- Soft tyre of an end stop under a robot's outer arm. It meets a screw head on the inner arm when the elbow swings too far.
- Datum: the outer arm's underside. A steel core hangs from it, 64.6 mm from the elbow axis and 16.2° off the arm's centre line: neck Ø8 down to 7 mm, then a head Ø10 down to 13.5 mm.
- The screw head is Ø13, 58 mm from the elbow axis, and its top is 8 mm below the datum. The inner arm's face is 16 mm below.
- A round boss of 51 mm radius surrounds the elbow axis.
- The elbow works to 145°. Contact may not come before 148°.
- The drive's peak of 34 N m acts on the stop at a lever of 55 mm: 620 N.
- It must go on and come off by hand, with the core in place.
- 600 a year, two per robot.

Urethane turned from rod suits 600 a year without a mould, and it is tough enough for repeated knocks.

At Ø17 the tyre meets the screw head at 151°, 6° after the working range, and stays 5 mm clear of the boss. It is 14 mm long, so it overlaps the screw head by 6 mm and still clears the inner arm by 2 mm. All but the last 0.5 mm of that overlap lies beside the core's thick head, where 3.45 mm of urethane has solid steel behind it.

No glue or screw holds it. The upper 6 mm of the bore is only Ø9.5. That lip stretches by 5 % to pass the Ø10 head, then springs in round the neck and catches 0.25 mm behind the head all round. A slope from 6 to 7 mm leads to the Ø10.1 bore that sits round the head. The tyre ends 0.5 mm beyond the core, so the steel end stays covered.

The lip is this shallow so that the tyre goes on and comes off by hand. Its mouth starts over the core's end, which is bevelled to Ø9. In urethane of Shore 95 A, with a modulus of about 45 MPa, the stretched lip presses on the head with 0.98 MPa over 190 mm², 185 N in all, and at a friction of 0.3 it takes about 55 N to slide, or less with soapy water and a twist. A lip of Ø8.7 would not start over the bevel. It would stretch by 15 %, press with 3 MPa, 570 N in all, and take 170 N to slide, which is too much for a hand.

The model, in OpenSCAD:

```openscad
// Elbow stop, drawn upside down: z = 0 is the outer arm's underside, and +z points down.

$fn = 96;

lead_in = 0.5;

diameter = 17;
height = 14;
head = 10;
neck_length = 7;  // from the outer arm's underside to the head
tyre_lip = 0.3;  // how far the lip stands in from the bore; a deeper one won't pass the core's head by hand

// It is pushed on over the core's head, and its lip springs into the neck.
module tyre() {
    r = diameter / 2;
    bore = head / 2 + 0.05;
    lip = neck_length - lead_in;

    rotate_extrude()
        polygon([
            [r, 0], [r, height - lead_in], [r - lead_in, height],
            [bore, height], [bore, lip + lead_in], [bore - tyre_lip, lip - lead_in], [bore - tyre_lip, 0]
        ]);
}

tyre();
```
